This outer shell of a turning corner piece in a pyramid puzzle carries three colour stickers, 24.2 mm wide, on faces 21.1 mm from the puzzle's middle, with normals 70.5° from the turning axis z. It presses onto a body whose three 2.4 mm round sockets open at z = 22, 10 mm off the axis and under the sticker faces, each gripping over 3 mm; the body's sliding faces, 6.7 mm from the middle with normals 109.5° from z, must run on across the shell; they are the outsides of 1.5 mm walls, whose points reach up into the shell's three upper corners. Above it a tip turns in it on an 8.4 mm bush that reaches down to z = 28 and a 10.4 mm thrust ring at z = 33.9, pressed by 6 N and pushed sideways by up to 30 N, and a 3 mm ball on a 2.7 mm spring, needing 5.8 mm of depth, must click against the tip 7.3 mm off the axis. Yearly need: 1.2 million.

Stickers need a smooth, stiff face that adhesive holds to, and a dropped puzzle needs toughness, so I choose ABS, moulded with a straight pull and parted along the six slanted edges. The seam with the body then falls on the sliding faces, out of sight.

The skin is 1.5 mm thick. A tube round the bush, with an 8.7 mm bore, gives 0.3 mm of play and nearly 6 mm of length against the sideways push. The ball has its own 3.3 mm pocket beside it.

Three 3 mm posts end in square pins, 2.6 mm over the corners. Only the corners bite into the round sockets, so the press fit holds without splitting them, and a 0.3 mm chamfer leads each pin in. Webs in the three upper corners back the points of the sliding faces, where the skin alone would leave them hollow.

CAD program (CadQuery, mm):

```python
"""Centre cap."""

from math import acos, cos, radians, sin, sqrt, tan
import cadquery as cq

EDGE = 100
INRADIUS = EDGE / sqrt(24)
AXIS_ANGLE = acos(-1 / 3)
FACE = INRADIUS + 0.7  # the faces stand out, so that the round ridges leave the stickers room
LAYER_CUT, TIP_CUT = INRADIUS / 3, INRADIUS * 5 / 3
GAP = 0.2  # across a cut
CENTRE_SIDE, LAYER_FLOOR = LAYER_CUT - GAP / 2, LAYER_CUT + GAP / 2
CENTRE_TOP = TIP_CUT - GAP / 2
ROUND = 1.2
WALL = 1.5
INNER_R = 0.6
DRAFT = 0.5
GRIP, GRIP_L, LEAD_IN = 0.2, 3, 0.3  # a square pin's interference over its corners, its gripping length and chamfer
RUNNING = 0.3  # play of bush and ball, on the diameter
PIN_D = 2.4
POST_D = 3
CAP_PIN_R = 10
CAP_SOCKET_Z = 22
WEB_R, WEB_Z = 15, 30  # webs in the centre cap's corners back the points of the sliding faces
BUSH_D = 8.4
BUSH_BOTTOM = 28
BALL_D = 3
TIP_ORBIT = 7.3
TIP_BOSS_D = 5.8
DETENT = dict(wire=0.25, outer=2.7, active_coils=7, free_length=7, fitted_length=5)  # 0.8 N
TIP_DETENT = dict(DETENT, fitted_length=3.5)  # the same spring in a shallower pocket; 1.2 N clicks a tip home on its greased thrust ring
BALL_BORE = BALL_D + RUNNING
BALL_PRESSED = BALL_D / 2 - GAP  # depth of a ball's middle while it rides on a face,
BALL_TO_SPRING = sqrt(BALL_D**2 - (DETENT["outer"] - 2 * DETENT["wire"]) ** 2) / 2
TIP_POCKET_L = BALL_PRESSED + BALL_TO_SPRING + TIP_DETENT["fitted_length"]
UP = cq.Vector(0, 0, 1)
SIDES = [
    cq.Vector(sin(AXIS_ANGLE) * cos(radians(a)), sin(AXIS_ANGLE) * sin(radians(a)), cos(AXIS_ANGLE))
    for a in (0, 120, 240)
]
OUTSIDES = [-side for side in SIDES]
TIP_POCKET = (TIP_ORBIT, 0, CENTRE_TOP)


def facets(*cuts, radius):
    """A block cut to flat faces, its edges rounded. Each cut: outward normals, and their distance from the middle."""
    block = cq.Workplane("XY").box(2 * EDGE, 2 * EDGE, 2 * EDGE)
    for normals, distance in cuts:
        for normal in normals:
            plane = cq.Plane(origin=normal * (distance - radius), normal=normal)
            block = block.cut(cq.Workplane(plane).rect(4 * EDGE, 4 * EDGE).extrude(2 * EDGE))
    return block.union(block.solids().shell(radius))


def post(d, start, end, draft=DRAFT):
    """A drafted post along z, d across at its start; a negative draft makes it thicker toward its end."""
    length = abs(end - start)
    cone = cq.Solid.makeCone(
        d / 2,
        d / 2 - length * tan(radians(draft)),
        length,
        pnt=cq.Vector(0, 0, start),
        dir=cq.Vector(0, 0, 1 if end > start else -1),
    )
    return cq.Workplane(obj=cone)


def pin():
    """Under z = 0: square, so that only its corners bite into the round socket, like a knurl, and the socket doesn't split."""
    return (
        cq.Workplane("XY")
        .polygon(4, PIN_D + GRIP)
        .extrude(-GRIP_L - LEAD_IN)
        .faces("<Z")
        .edges()
        .chamfer(LEAD_IN)
    )


def web():
    """In the corner on +x, its outer face parallel to the sliding face; it runs on into the walls around it."""

    def outer_x(z):
        return (CENTRE_SIDE - WALL - z * cos(AXIS_ANGLE)) / sin(AXIS_ANGLE)

    return (
        cq.Workplane("XZ")
        .polyline([(WEB_R, WEB_Z), (outer_x(WEB_Z), WEB_Z), (outer_x(CENTRE_TOP), CENTRE_TOP), (WEB_R, CENTRE_TOP)])
        .close()
        .extrude(WEB_R / 3, both=True)
    )


def tip_pocket():
    return post(BALL_BORE, 0, -TIP_POCKET_L).translate(TIP_POCKET)


def centre_cell():
    return facets((OUTSIDES, FACE), (SIDES, CENTRE_SIDE), ([UP], CENTRE_TOP), ([-UP], -LAYER_FLOOR), radius=ROUND)


def centre_cap_hollow():
    return facets((OUTSIDES, FACE - WALL), ([UP], CENTRE_TOP - WALL), ([-UP], 0), radius=INNER_R)


cap_pin = (
    post(POST_D, CAP_SOCKET_Z, CENTRE_TOP, draft=-DRAFT)
    .union(pin().translate((0, 0, CAP_SOCKET_Z)))
    .translate((CAP_PIN_R, 0, 0))
)

# the hollow leaves three webs and three pins standing
hollow = centre_cap_hollow()
for angle in (0, 120, 240):
    hollow = hollow.cut(web().rotate((0, 0, 0), (0, 0, 1), angle))
    hollow = hollow.cut(cap_pin.rotate((0, 0, 0), (0, 0, 1), angle + 60))

cap = (
    centre_cell()
    .cut(hollow)
    .union(post(BUSH_D + RUNNING + 2 * WALL, CENTRE_TOP - WALL, BUSH_BOTTOM))
    .union(post(TIP_BOSS_D, -WALL, -TIP_POCKET_L - WALL).translate(TIP_POCKET))
    .cut(post(BUSH_D + RUNNING, CENTRE_TOP, BUSH_BOTTOM))
    .cut(tip_pocket())
)

result = cap
```
